The base joint of a robot is driven by a toothed belt, HTD with 5 mm pitch and 15 mm wide. This is the pulley on the motor.

- It drives a 36-tooth pulley at 1.8:1 and passes 3.3 Nm at peak, at up to 5,000 rpm, in both directions.
- Heights count from the motor's flange. The shaft has a Ø17 shoulder up to 5 mm, then Ø14 up to 17.5 mm.
- The shaft has a seat for a 5 × 5 × 10 mm key, which stands 2 mm proud, and an M5 thread in its end.
- A casting lies 27 mm above the flange, and nothing may touch it.
- The endless belt is slipped on from above before the motor is raised into its place. The other pulley guides its upper edge.
- The joint reverses all day, so the pulley may not work loose.
- Yearly need: 1,500.

The ratio gives 20 teeth. I turn the blank from 6061 bar, mill the grooves and broach the keyway.

The pulley is 19 mm wide for the 15 mm belt and stands on the shaft's shoulder, so it ends at 24 mm, 3 mm under the casting. It has one rim only, 1 mm thick and 2 mm high, at the bottom. The top stays open for the belt to slip on.

An M5 end screw with a wide washer clamps it. On the top face they would reach 28.8 mm and hit the casting, so they sit in a recess of Ø20 by 6 mm. The bore is 13 mm long and the shaft fills 12.5 mm of it, so the washer presses on the pulley and not on the shaft.

The key carries 3.3 / 0.007 = 471 N. On 5 mm of straight side, 2 mm high, that is 47 MPa, which 6061-T6 bears easily.

The part in FreeCAD (millimetres):

```python
"""J1 motor pulley. Its lower face is z = 0, 5 mm above the motor's flange."""

import math

import FreeCAD as App
import Part
from FreeCAD import Vector

UP = Vector(0, 0, 1)
ORIGIN = Vector(0, 0, 0)

PITCH = 5
TEETH = 20
BORE = 14
BELT = 15  # the belt's width
TOOTH = (3.3, 2.2, 4, 0.5)  # HTD groove width and depth, the pulley's width over the belt's, radius at the tooth's tip
RIM = 1
RIM_HEIGHT = 2
LARGE_RECESS = (20, 6)
KEY = (5, 2.3)


def polar(radius, angle):
    return Vector(radius * math.cos(math.radians(angle)), radius * math.sin(math.radians(angle)), 0)


def steps(*stations, lead, inside=False):
    """One side of a turned profile, from stations (diameter, from z, to z) in rising order, with a lead-in at both ends."""
    points = [(d / 2, z) for d, *ends in stations for z in ends]
    (first, low), (last, high), way = points[0], points[-1], lead if inside else -lead
    return [(first + way, low), (first, low + lead), *points[1:-1], (last, high - lead), (last + way, high)]


def tube(outside, inside):
    """A turned body between two such sides."""
    points = [Vector(r, 0, z) for r, z in [*outside, *inside[::-1]]]
    return Part.Face(Part.makePolygon(points + points[:1])).revolve(ORIGIN, UP, 360)


def tooth_gap(tip):
    """The outline of an HTD groove about x: a round bottom that runs into the rounded tips of two teeth."""
    groove, depth, _, corner = TOOTH
    r = groove / 2
    centre, reach = Vector(tip - depth + r, 0, 0), tip - corner
    angle = math.degrees(math.acos((centre.x ** 2 + reach ** 2 - (r + corner) ** 2) / (2 * centre.x * reach)))
    knees = [polar(reach, side * angle) for side in (1, -1)]
    crests = [knee * (tip / reach) for knee in knees]
    flanks = [centre + (knee - centre) * (r / (r + corner)) for knee in knees]
    middles = []
    for knee, crest, flank in zip(knees, crests, flanks):
        toward = (crest - knee) + (flank - knee)
        middles.append(knee + toward * (corner / toward.Length))
    outer = [crest * 1.1 for crest in crests]
    return Part.Wire([
        Part.Arc(crests[0], middles[0], flanks[0]).toShape(),
        Part.Arc(flanks[0], Vector(tip - depth, 0, 0), flanks[1]).toShape(),
        Part.Arc(flanks[1], middles[1], crests[1]).toShape(),
        Part.LineSegment(crests[1], outer[1]).toShape(),
        Part.LineSegment(outer[1], outer[0]).toShape(),
        Part.LineSegment(outer[0], crests[0]).toShape(),
    ])


tip = PITCH * TEETH / math.tau - 0.57
width = BELT + TOOTH[2]
wide, deep = LARGE_RECESS

pulley = tube(
    steps((2 * (tip + RIM_HEIGHT), 0, RIM), (2 * tip, RIM, width), lead=0.2),
    steps((BORE, 0, width - deep), (wide, width - deep, width), lead=0.3, inside=True),
)

gap = Part.Face(tooth_gap(tip)).extrude(UP * (width - RIM))
gap.translate(UP * RIM)
gaps = [gap.rotated(ORIGIN, UP, (180 + 360 * k) / TEETH) for k in range(TEETH)]
pulley = pulley.cut(gaps).removeSplitter()

key_width, key_depth = KEY
keyway = Part.makeBox(2 * key_depth, key_width, width, Vector(BORE / 2 - key_depth, -key_width / 2, 0))

result = pulley.cut(keyway).removeSplitter()
Part.show(result)
```
